Across a generator skid lies a beam that carries two rubber mounts, each loaded with 3 kN and three times that in a transport jolt. From its centre, at the height of the rail tops: the rails take M12 bolts 98 mm fore and aft and 478 mm to each side; the mounts' M16 studs stand 228 mm to each side on a seat 130 mm up; and a cabinet foot on the same seat takes four M8 screws, 40 mm fore and aft, 370 and 466 mm toward the near side. It must also offer threads for three earth connections, M8 on the seat (through the cabinet's foot, 24 mm toward the engine and 398 mm toward the near side), M8 on a side and M10 low down; 300 a year.

The beam has to be much stiffer than the rubber on it, and 130 mm high anyway. A hat section gives both from one sheet: a top 140 mm wide, two walls, and 50 mm feet that lie on the rails and take the M12 bolts outside the walls. It's open below, so the mounts' nuts go on at the bench.

I use 6.35 mm S235, laser cut and folded. The section modulus is about 110,000 mm³. In a jolt the moment is 9 kN x 250 mm = 2.25 kN m, so the stress is about 20 MPa. At rest the middle sags about 0.05 mm, and the rubber does the moving.

The thickness also gives an M8 thread five turns. So the cabinet's screws and all earth screws go straight into tapped holes, with no nuts inside a beam that can't be reached once it's fitted. The M10 earth point is in a foot. All three earth points are masked from the coat, each with its thread and a 25 mm circle of the outer face round it, because paint there can break the earth path. What stays bare round the tightened joints is greased against rust. The cabinet's foot lies between the seat and the lug of its earth lead, so I ask the foot's designer to keep the same 25 mm circle bare on both its faces.

The model, in build123d:

```python
"""Rear bearer."""

import math
from build123d import *

BEND_R = {0.25: 0.3, 1.52: 2, 1.9: 2, 2.66: 3, 3.04: 4, 4.76: 6, 6.35: 8, 9.53: 12}  # inside bend radius for each gauge
CLEAR = {4: 4.5, 5: 5.5, 6: 6.6, 8: 9, 10: 11, 12: 13.5, 14: 15, 16: 17.5}
SIDES = (-1, 1)  # near, far
BEARER_X = (649, 1938)
BEARER_L = 996
BEARER_W = 140
BEARER_H = 130
BEARER_T = 6.35
BEARER_FLANGE = 50
BEARER_BOLTS = [(x, y) for x in (-98, 98) for y in (-478, 478)]
MOUNT_Y = 228
CABINET_X = 1836
LEFT_FOOT_BOLTS, CABINET_EARTH = [(x, y) for x in (62, 142) for y in (32, 128)], (78, 100)
BEARER_EARTH = (-98, 385)
BONDING_SCREW = (100 - BEARER_L / 2, 104)
ADD = Mode.ADD
CUT = Mode.SUBTRACT
WAYS = {"x": (1, 0, 0), "y": (0, 1, 0), "z": (0, 0, 1), "-x": (-1, 0, 0), "-y": (0, -1, 0), "-z": (0, 0, -1)}
CENTRE = [(0, 0)]


def spot(axis, level, u, v):
    return Vector({"x": (level, u, v), "y": (u, level, v), "z": (u, v, level)}[axis[-1]])


def both_sides(half):
    """An outline that is symmetric about u = 0, from its one half."""
    return half + [(-u, *rest) for u, *rest in reversed(half)]


def track(points, radii, closed=False):
    """Straight runs through points, joined by arcs."""
    stations = []
    for k, (point, radius) in enumerate(zip(points, radii)):
        if radius:
            back, ahead = (points[k - 1] - point).normalized(), (points[(k + 1) % len(points)] - point).normalized()
            half = math.radians(back.get_angle(ahead)) / 2
            reach, rise = radius / math.tan(half), radius / math.sin(half) - radius
            stations.append([point + back * reach, point + (back + ahead).normalized() * rise, point + ahead * reach])
        else:
            stations.append([point])
    edges = []
    for k, station in enumerate(stations):
        if len(station) == 3:
            edges.append(Edge.make_three_point_arc(*station))
        start = stations[(k + 1) % len(stations)][0]
        if (closed or k < len(stations) - 1) and (start - station[-1]).length > 1e-6:
            edges.append(Edge.make_line(station[-1], start))
    return Wire(edges)


def sketch(axis, level, corners):
    """A face across an axis; a third number rounds that corner."""
    return Face(track([spot(axis, level, *c[:2]) for c in corners], [sum(c[2:]) for c in corners], closed=True))


def prism(axis, start, end, *outlines, mode=ADD):
    extrude([sketch(axis, min(start, end), corners) for corners in outlines], abs(end - start), dir=WAYS[axis], mode=mode)


def rounds(axis, start, end, diameter, spots=CENTRE, mode=ADD):
    discs = [Face(Wire.make_circle(diameter / 2, Plane(spot(axis, min(start, end), u, v), z_dir=WAYS[axis]))) for u, v in spots]
    extrude(discs, abs(end - start), dir=WAYS[axis], mode=mode)


def holes(axis, start, end, diameter, spots=CENTRE):
    rounds(axis, start, end, diameter, spots, CUT)


def bent(line, thickness, side=1):
    """Section of folded sheet. The metal lies left of the line, or right of it with side = -1."""
    points, inner = [Vector(*p) for p in line], BEND_R[thickness]
    ways = [(b - a).normalized() for a, b in zip(points, points[1:])]
    face, back = [], []
    for point, a, b in zip(points, ways[:1] + ways, ways + ways[-1:]):
        turn = side * a.cross(b).Z
        across = point + Vector(-a.Y - b.Y, a.X + b.X) * (side * thickness / (1 + a.dot(b)))
        radii = (0, 0) if abs(turn) < 1e-9 else (inner + thickness, inner) if turn > 0 else (inner, inner + thickness)
        face.append((point.X, point.Y, radii[0]))
        back.append((across.X, across.Y, radii[1]))
    return face + back[::-1]


def folded(axis, start, end, line, thickness, side=1):
    prism(axis, start, end, bent(line, thickness, side))


def make_front_bearer():
    half = BEARER_W / 2
    with BuildPart() as bearer:
        folded("y", -BEARER_L / 2, BEARER_L / 2, both_sides([(half + BEARER_FLANGE, BEARER_T), (half, BEARER_T), (half, BEARER_H)]), BEARER_T)
        holes("z", 0, BEARER_T, CLEAR[12], BEARER_BOLTS)
        holes("z", 0, BEARER_H, CLEAR[16], [(0, s * MOUNT_Y) for s in SIDES])
    return bearer.part


with BuildPart() as bearer:
    add(make_front_bearer())
    holes("z", 0, BEARER_H, 8, [(CABINET_X + x - BEARER_X[1], y - BEARER_L / 2) for x, y in [*LEFT_FOOT_BOLTS, CABINET_EARTH]])  # tapped M8, the earth point masked from paint
    holes("z", 0, BEARER_T, 10, [BEARER_EARTH])  # tapped M10, masked from paint
    holes("x", -BEARER_W / 2, BEARER_T - BEARER_W / 2, 8, [BONDING_SCREW])  # tapped M8, masked from paint, for the bond of the site's cable tray

result = bearer.part
```
